- Track and backbone for the rolling seat of a rowing machine; 20,000 a year.
- Datum: front end, top face. It continues a beam 80 wide and 40 deep, and both sit in a U-shaped socket 82.2 wide inside.
- Socket screws, M8: from below at 24 and 78, 20 to each side of the middle, into a threaded bar inside the rail; from each side at 52, 21 below the top.
- Rear leg: four M8 screws from below at 1,024 and 1,088, 15 to each side.
- Seat stops: M8 bosses, 14 mm across, underneath at 125 and 996.
- A thin steel track covers the top, with 4.2 mm tapping screws at 43 and 1,087, 20 to each side of the middle.
- The floor supports stand 665 mm ahead of the datum and 1,095 mm behind it.
- Load: 1,325 N anywhere between the stops. It must survive 2.5 times that.

Midway between the floor supports the load bends the rail with 1,325 × 1,760 / 4 = 583 N·m. The outline is set by the beam, so wall and steel are what is left to choose.

Box tube with a 1.5 mm wall has a section modulus of 4,970 mm³: 117 MPa in use and 293 MPa at 2.5 times the load. Ordinary S235 would yield, so the tube is S355, which spares the weight of a thicker wall.

The front stop's holes are the weak section, 14 mm below and 8 mm above for the boss's plug weld. Counting the boss for nothing, they see 136 MPa with the whole load above them.

The rail is sawn square at 1,106 mm, 18 mm past the last screw, and drilled. A 1.5 mm wall holds little more than one turn of an M8 thread. The leg's and side screws therefore get 11 mm holes for rivet nuts, and the four lower socket screws pass through 9 mm holes into the bar. One more 9 mm hole between them is for the bar's plug weld.

CAD program (FreeCAD, mm):

```python
"""Rail, along z from its front end, top toward +y. The origin is at the tube's centre, 20 below the top face."""

import FreeCAD as App
import Part
from FreeCAD import Vector

TUBE_WALL = 1.5
RIVET_HOLE = 11
BOX = (80, 40, 3)
RAIL_L = 1106
SKIN_SCREWS = [(u, y) for u in (43, 1087) for y in (-20, 20)]
SOCKET_SIDE_U = 52
SOCKET_SIDE_H = -21
SOCKET_SCREWS = [(u, y) for u in (24, 78) for y in (-20, 20)]
LEG_SCREWS = [(u, y) for u in (1024, 1088) for y in (-15, 15)]
NUT_PLATE_U = (6, 96)
BUFFERS = (125, 996)
BOSS_D = 14


def rounded_bar(width, height, radius):
    bar = Part.makeBox(width, height, RAIL_L, Vector(-width / 2, -height / 2, 0))
    edges = [e for e in bar.Edges if abs(e.Vertexes[0].Z - e.Vertexes[1].Z) > RAIL_L / 2]
    return bar.makeFillet(radius, edges)


def wall_holes(d, side, places):
    return [
        Part.makeCylinder(d / 2, 2 * TUBE_WALL, Vector(y, side * BOX[1] / 2, u), Vector(0, -side, 0))
        for u, y in places
    ]


width, height, radius = BOX
tube = rounded_bar(width, height, radius).cut(
    rounded_bar(width - 2 * TUBE_WALL, height - 2 * TUBE_WALL, radius - TUBE_WALL)
)

side_holes = Part.makeCylinder(
    RIVET_HOLE / 2,
    width,
    Vector(-width / 2, SOCKET_SIDE_H + height / 2, SOCKET_SIDE_U),
    Vector(1, 0, 0),
)
buffer_places = [(u, 0) for u in BUFFERS]

result = tube.cut([
    *wall_holes(RIVET_HOLE, -1, LEG_SCREWS),
    *wall_holes(9, -1, [*SOCKET_SCREWS, (sum(NUT_PLATE_U) / 2, 0)]),  # the last for the nut plate's plug weld
    side_holes,
    *wall_holes(BOSS_D, -1, buffer_places),  # for a boss
    *wall_holes(8, 1, buffer_places),  # and its plug weld
    *wall_holes(3.3, 1, SKIN_SCREWS),
])
Part.show(result)
```
